- One of three small blades that swing under a robotic mower's disc and cut grass.
- Datum: its pivot, 56 mm from the disc's axis.
- The pivot is a 5.6 mm shoulder, 1.2 mm long, between a 9.4 mm screw head below and a flat pad above.
- The outermost points must run on a circle of 80 mm radius.
- The disc turns at 2,900 rpm, in either direction. The blade must fling itself outward and fold back when it meets a stone.
- Folded inward, it must stay more than 30 mm from the disc's axis.
- Always wet; owners replace it as it dulls.
- 120,000 a year for new mowers, plus spares.

A blade that is light strikes less hard and folds easily, so this one is a flat strip, 35 × 18 × 0.6 mm, of about 2.4 g. Its corners still run at 0.08 × 304 = 24 m/s, and cut fingers and feet badly. Stainless 420 can be hardened and resists wet grass. The strip is blanked with its hole in one stroke, hardened, and then ground.

The end lies 23.5 mm from the pivot. With half the width, the corners run at √(79.5² + 9²) = 80 mm. Folded inward, the end stays 32.5 mm from the axis.

Both long edges are ground to 15°, because the disc turns both ways; wear is then shared between them. The 6 mm hole has 0.4 mm of play on the shoulder, and the shoulder is twice as long as the blade is thick, so grit does not jam it.

The centre of mass lies about 6 mm outside the pivot, which flings the blade out with 0.0024 × 0.062 × 304² = 14 N. Across the hole that is under 3 MPa.

The model, in OpenSCAD:

```openscad
// Blade.

$fn = 96;

CUT_R = 80;
PIVOT_R = 56;
BLADE = [35, 18, 0.6];
BLADE_HOLE = 6;
BLADE_BEVEL = 15;
BLADE_REACH = CUT_R - PIVOT_R - 0.5;  // its corners run on the cutting circle
CORNER_R = 0.5;

width = BLADE[1];
thick = BLADE[2];
run = 2 * thick / tan(BLADE_BEVEL);
eps = 1;

// A side outline (y, z) drawn right through the blade, along x.
module across(corners)
    rotate([90, 0, 90])
        linear_extrude(400, center = true)
            polygon(corners);

module bore(x, y, low, high, d)
    translate([x, y, low - eps])
        cylinder(d = d, h = high - low + 2 * eps);

module blade_outline()
    translate([BLADE_REACH - BLADE[0] + CORNER_R, -width / 2 + CORNER_R])
        offset(r = CORNER_R)
            square([BLADE[0] - 2 * CORNER_R, width - 2 * CORNER_R]);

module blade()
    difference() {
        linear_extrude(thick) blade_outline();

        // both edges cut
        for (s = [1, -1])
            across([
                [s * width / 2, 0],
                [s * (width / 2 + eps), 0],
                [s * (width / 2 + eps), 2 * thick],
                [s * (width / 2 - run), 2 * thick]
            ]);

        bore(0, 0, 0, thick, BLADE_HOLE);
    }

blade();
```
